The swinging half of a robot joint reaches round the end of a servo and carries the next limb. The datum is the servo's output axis.

- It bolts to two coaxial discs of Ø20 whose outer faces are 51.6 mm apart. Each has four M2.5 threads on a 14 mm circle, two along the arm and two across.
- In each disc's centre a screw head up to Ø5.7 stands as much as 1.96 mm above the face, shaft play apart. No head may stand above the finished bracket.
- Only the upper disc drives: 2.75 N m at stall.
- It swings ±135° past a body 20 mm wide that reaches 30 mm behind the axis.
- The limb, 2.8 kg, mounts across the front on 3 mm holes in a 9.9 mm grid, two wide and four high, round a 6 mm hole.
- Overall width at most 22 mm; outdoor use; 50,000 a year.

Two parallel arms joined by a flat web make a U, which a progressive die pierces, trims and bends from one strip. 5052-H32 takes the bends, at 2 mm inside radius, and anodises against weather.

The sheet is 2 mm thick because the tallest centre head stands 1.96 mm. Shaft play apart, it disappears inside a 6.5 mm hole in the arm. The M2.5 screws go in 2.7 holes, sunk to Ø4.8 so that they lie flush.

The web's outer face is 27.5 mm from the axis. At 135° its inner edge then passes the body by 0.96 mm; at 26 mm it would touch.

The arms are 20 mm wide and end in a 10 mm radius about the axis, the same outline as the discs. With all the torque in one arm, the section across the centre hole and two screw holes sees at most 2,750 / 64 = 43 MPa.

The model, in build123d:

```python
"""Long bracket."""

from math import cos, radians
from build123d import *

HOLE_CIRCLE = 14
SHEET, BRACKET_W = 2, 20
BEND_R = 2
LONG_H = 55.6
LONG_REACH = 27.5
ARM_END_R = 1
WEB_BORE_D, WEB_HOLE_D, ARM_BORE_D = 6, 3, 6.5
LONG_WEB_ROWS = 4
WEB_PITCH = HOLE_CIRCLE * cos(radians(45))
LONG_HOLE_D = 2.7
LONG_SINK_D = 4.8
UP = (Align.CENTER, Align.CENTER, Align.MIN)
DOWN = (Align.CENTER, Align.CENTER, Align.MAX)


def level(z):
    return Plane.XY.offset(z)


def u_bracket(height, reach, hole_d, rows, square_below=False):
    """Arms about the z axis, web at x = reach, middle at z = 0. Arms and web share the discs' hole circle."""
    half_w, back = BRACKET_W / 2, -BRACKET_W / 2
    with BuildPart() as bracket:
        with BuildSketch(Plane.XZ) as side:
            with Locations((back, 0)):
                Rectangle(reach - back, height, align=(Align.MIN, Align.CENTER))
                Rectangle(reach - back - SHEET, height - 2 * SHEET, align=(Align.MIN, Align.CENTER), mode=Mode.SUBTRACT)
            *_, inner, outer = side.vertices().group_by(Axis.X)
            fillet(outer, BEND_R + SHEET)
            fillet(side.vertices().filter_by_position(Axis.X, reach - SHEET - 0.01, reach - SHEET + 0.01), BEND_R)
        extrude(amount=half_w, both=True)
        with BuildSketch():  # round ends
            with Locations((back, 0)):
                Rectangle(half_w, BRACKET_W, align=(Align.MIN, Align.CENTER))
            Circle(half_w, mode=Mode.SUBTRACT)
        extrude(amount=height / 2, both=not square_below, mode=Mode.SUBTRACT)
        if square_below:
            fillet(bracket.edges().filter_by(Axis.Z).filter_by_position(Axis.Z, -height, 0).group_by(Axis.X)[0], ARM_END_R)
        Cylinder(ARM_BORE_D / 2, height, mode=Mode.SUBTRACT)
        with PolarLocations(HOLE_CIRCLE / 2, 4):
            Cylinder(hole_d / 2, height, mode=Mode.SUBTRACT)
        with BuildSketch(Plane.YZ.offset(reach)):
            Circle(WEB_BORE_D / 2)
            with GridLocations(WEB_PITCH, WEB_PITCH, 2, rows):
                Circle(WEB_HOLE_D / 2)
        extrude(amount=-SHEET, mode=Mode.SUBTRACT)
    return bracket.part


ALONG_ARM = [(i * HOLE_CIRCLE / 2, 0) for i in (-1, 1)]
ACROSS_ARM = [(0, j * HOLE_CIRCLE / 2) for j in (-1, 1)]
DISC_HOLES = ALONG_ARM + ACROSS_ARM
bracket = u_bracket(LONG_H, LONG_REACH, LONG_HOLE_D, LONG_WEB_ROWS)
height = LONG_H
sink_d = LONG_SINK_D
upper = DISC_HOLES
lower = DISC_HOLES

with BuildPart() as part:
    add(bracket)
    with Locations(level(height / 2)), Locations(*upper):
        Cone(0, sink_d / 2, sink_d / 2, align=DOWN, mode=Mode.SUBTRACT)
    with Locations(level(-height / 2)), Locations(*lower):
        Cone(sink_d / 2, 0, sink_d / 2, align=UP, mode=Mode.SUBTRACT)

result = part.part
```
